The back of our padded footboard needs a neat closure over the cut edges of its cover. The panel is airtight in front and breathes through its back.

From the panel's centre:
- Panel: 1,440 x 420 mm, back edges rounded to 4 mm.
- The cover's cut edges lie at x = ±627 and y = ±188.
- Staples go through cover and closure at x = ±700 and y = ±196.
- Steel brackets are clamped over the closure by M8 bolts at x = ±670, y = 105 and 175.
- A wooden stop is held by two 5 mm screws at y = -85 and -115, at one end only, x = 670 or -670 depending on which way you look.

The mattress may rub on it. Quantity: 3,000 a year.

Air has to pass and the piece carries nothing, so I use 0.5 mm non-woven polypropylene. It is cut from the roll, and being so thin it adds little under the clamped brackets.

At 1,412 x 404 mm it laps the cover's cut edges by 79 mm at the ends and 14 mm at top and bottom. The staples get 6 mm of cloth outside them, and the cloth still stops 8 mm short of the panel's top and bottom edges, so it doesn't show from the front.

Eight 9 mm holes clear the bolts and screws, which would otherwise wind up the fibres. I repeat the stop's holes at both ends. The outline is then symmetrical left to right, and the upholsterer can fit the cloth with either face out.

The part in CadQuery (millimetres):

```python
"""Footboard backing."""

import cadquery as cq

WIDTH = 1440
POST_X = 670  # centre line of the brackets' bolts and the stop's screws
FOOT_H = 45
FOOTBOARD_H = 420
RAIL_TOP = FOOT_H + FOOTBOARD_H
FOOTBOARD_Z = RAIL_TOP - FOOTBOARD_H / 2
FOAM = 6
CLOTH = 0.5
CLOTH_IN = 8
BRACKET_Z = 395
BOLT_Y = 35
STOP_Z = 155
STOP_SCREW_Y = 15
M8_CLEAR = 9
SIDES = (-1, 1)

RAIL_BOLT_ZS = [BRACKET_Z + s * BOLT_Y for s in SIDES]
STOP_SCREW_ZS = [STOP_Z + s * STOP_SCREW_Y for s in SIDES]
FOOT_NUTS = [(s * POST_X, z - FOOTBOARD_Z) for s in SIDES for z in RAIL_BOLT_ZS]
FOOT_STOPS = [(s * POST_X, z - FOOTBOARD_Z) for s in SIDES for z in STOP_SCREW_ZS]

holes = FOOT_NUTS + FOOT_STOPS

cloth = (
    cq.Workplane("XY")
    .rect(WIDTH - 2 * FOAM - 2 * CLOTH_IN, FOOTBOARD_H - 2 * CLOTH_IN)
    .extrude(CLOTH)
    .faces(">Z")
    .workplane(origin=(0, 0, CLOTH))
    .pushPoints(holes)
    .hole(M8_CLEAR)
)

result = cloth
```
